A crawler's bottom roller turns on this fixed shaft, in oil, at up to 205 rpm. From the roller's middle, two bronze bushes with 30 mm bores reach from 23 to 54 mm on each side, and two collars with 28 mm bores are pressed on from 54.3 to 79 mm, where their outer faces must lie flush with the shaft's ends. When the machine drops on a kerb each collar is held 75 mm from the middle and passes 30 kN to the shaft, and an M16 10.9 bolt, which reaches 22.5 mm in, pulls each end against the frame; yearly need 1,500.

Bending decides the diameter. From the collar's support to the middle of the bush is 36.5 mm, so 30 kN gives 1,095 N m. On a journal of 29.88 mm that is 418 MPa at the surface. C45 with an induction-hardened skin takes it there. In the core, 2 mm down, it is still 362 MPa: quenched and tempered bar, good for about 430 MPa, has little in hand, and normalised bar, at about 305 MPa, would yield. So the bar must be quenched and tempered before its skin is hardened, and this is a piece to test.

The shaft is turned from quenched and tempered bar, 158 mm long. The journal is 108.6 mm long and 0.12 mm under the bushes' bore, to leave an oil film once they are pressed in. The ends step down to 28.06 mm, a press fit for the collars, and the shoulders set how far these go on and so the roller's end play. Journal and seats are ground.

The inner corner at each shoulder has a 0.4 mm radius, which the 0.5 mm chamfer in the collar's bore clears. It lies 20.7 mm from the collar's support, so 30 kN gives 621 N m there, or 320 MPa on 28.06 mm with the M16 hole inside. A sharp corner, in practice one of about 0.1 mm, would raise that about 3.5 times, to 1,120 MPa, and can start a crack. With the radius it is about 2.3 times, or 740 MPa. That is still too much for the bar without its skin, so the hardened skin runs on through the corner and onto the collar's seat.

Each end is tapped M16, 32 mm deep, which leaves 9.5 mm beyond the bolt. A 1 mm chamfer leads the collars on.

CAD program (OpenSCAD, mm):

```openscad
// Roller shaft.

$fn = 96;
eps = 0.01;

WALL_IN = 80;
JOURNAL_PLAY = 0.12;
PRESS = 0.06;
BUSH_FLANGE_T = 3;
END_PLAY = 0.3;
COLLAR_BACK = 4;
SEAL_HALF = 12;
SEAL_PLANE = COLLAR_BACK + SEAL_HALF;
SEAL_FLOOR = SEAL_PLANE + SEAL_HALF;
ROLLER_JOURNAL = 30;
ROLLER_COLLAR_BORE = 28;
ROLLER_COLLAR_L = SEAL_FLOOR - BUSH_FLANGE_T - END_PLAY;
LEAD_IN = 1;
SHIM_T = 1;
ROLLER_FACE = WALL_IN - SHIM_T;
ROLLER_TAP = [16, 32];
SHOULDER_R = 0.4;  // clears the chamfer in the collar's bore; the hardened skin runs on through it
COARSE = 2;
TAP_DRILL = 14;

// What a metric thread takes from a face at z = 0; the drill goes two pitches further.
module tapped_hole(size, depth) {
    translate([0, 0, -depth])
        cylinder(d = size, h = depth + eps);
    drilled = depth + 2 * COARSE;
    translate([0, 0, -drilled])
        cylinder(d = TAP_DRILL, h = drilled + eps);
}

// Half of the shaft's section, from the middle to one end.
module half_profile() {
    journal_r = (ROLLER_JOURNAL - JOURNAL_PLAY) / 2;
    end_r = (ROLLER_COLLAR_BORE + PRESS) / 2;
    shoulder = ROLLER_FACE - ROLLER_COLLAR_L;
    polygon(concat(
        [[0, 0], [journal_r, 0], [journal_r, shoulder]],
        [for (a = [270 : -15 : 180])
            [end_r + SHOULDER_R + SHOULDER_R * cos(a),
             shoulder + SHOULDER_R + SHOULDER_R * sin(a)]],
        [[end_r, ROLLER_FACE - LEAD_IN],
         [end_r - LEAD_IN, ROLLER_FACE],
         [0, ROLLER_FACE]]
    ));
}

difference() {
    rotate_extrude() {
        half_profile();
        mirror([0, 1]) half_profile();
    }
    for (a = [0, 180])
        rotate([a, 0, 0])
            translate([0, 0, ROLLER_FACE])
                tapped_hole(ROLLER_TAP[0], ROLLER_TAP[1]);
}
```
